A spray nozzle's tip swivels on a 15 mm ball. Design the nut that holds the ball in its seat and locks its aim. Datum: the ball's centre, with the outlet upward. The seat is a 14 mm circle in the end of a stem. The stem has an M18 x 1 thread from 7 to 2.7 mm below the centre; a spanner must fit on the stem lower down, so stay above 7 mm below. The tip has a 6 mm neck, blended into the ball by a 2 mm radius, and ends in a 9 mm knob. It must tilt 31 degrees every way, and must not turn with the nut while that is tightened to 8 N m, about 2 kN of pull. Water-based release agent and die heat reach it. There are sixteen per robot: 5,760 a year.

At 5,760 a year this is a bar lathe part. Free-cutting brass in 22.2 mm hexagon brings its own spanner flats, leaves 2 mm of wall over the thread, and does not rust onto the stem. It is chromed against the agent.

The nut is 11.5 mm high, from 7 mm below the ball's centre to 4.5 mm above it. A 13.5 mm hole in its top leaves a lip 1.2 mm thick that bears on the ball. This circle is smaller than the 14 mm seat, and it also presses less steeply. The seat's friction therefore wins, and the tip keeps its aim as the nut turns.

The same hole lets the 9 mm knob through from behind. At 31 degrees of tilt the neck's blend passes the lip by about 0.3 mm, so a taller nut would cost tilt. The thread is 6 mm long, enough to cover all of the stem's. The upper corners are chamfered.

CAD program (build123d, mm):

```python
"""Nozzle nut, outlet upward. z = 0 is its lower face, 7 mm below the ball's centre.

BALL_Z and UNION_Z are heights above the face that the nozzle is mounted on, 34 mm below the ball's centre.
"""

import math
from build123d import *

UNION_M = 18
BALL_R = 7.5
BALL_Z = 34
UNION_HEX, UNION_Z, UNION_LIP = 22.225, (27, 38.5), 6.75  # the lip is narrower than the seat, so the ball stays aimed as the nut turns


def polar(r, angle, about=(0, 0)):
    return about[0] + r * math.cos(math.radians(angle)), about[1] + r * math.sin(math.radians(angle))


def circle_of(pcd, count, first=0, about=(0, 0)):
    return [polar(pcd / 2, first + 360 * k / count, about) for k in range(count)]


CUT = Mode.SUBTRACT


def rod(d, z0, z1, mode=Mode.ADD, at=((0, 0),), plane=Plane.XY):
    with Locations(*[plane.location * Pos(*p, (z0 + z1) / 2) for p in at]):
        Cylinder(d / 2, abs(z1 - z0), mode=mode)


def outline(points, plane=Plane.XY):
    """A face through corners (x, y), or (x, y, radius) where they are rounded."""
    face = Face(Wire.make_polygon([p[:2] for p in points]))
    for x, y, r in (p for p in points if len(p) > 2):
        face = face.fillet_2d(r, [face.vertices().sort_by_distance((x, y, 0))[0]])
    return plane.location * face


def slab(points, z0, z1, mode=Mode.ADD, plane=Plane.XY):
    extrude(outline(points, plane.offset(z0)), z1 - z0, dir=plane.z_dir, mode=mode)


def hexagon(af, z0, z1, mode=Mode.ADD):
    slab(circle_of(af / math.cos(math.pi / 6), 6), z0, z1, mode)


def turned(profile, mode=Mode.ADD):
    """Revolves corners (radius, z) about z."""
    revolve(outline(profile, Plane.XZ), Axis.Z, mode=mode)


UNION_H, UNION_THREAD = UNION_Z[1] - UNION_Z[0], 6
UNION_ROOM = BALL_Z + math.sqrt(BALL_R ** 2 - UNION_LIP ** 2) - UNION_Z[0]

with BuildPart() as part:
    hexagon(UNION_HEX, 0, UNION_H)
    turned([(UNION_HEX / 2 - 0.5, UNION_H), (UNION_HEX, UNION_H), (UNION_HEX, UNION_H - UNION_HEX / 2 - 0.5)], CUT)
    rod(UNION_M, 0, UNION_THREAD, CUT)
    rod(UNION_M - 1, 0, UNION_ROOM, CUT)
    rod(2 * UNION_LIP, 0, UNION_H, CUT)

result = part.part
```
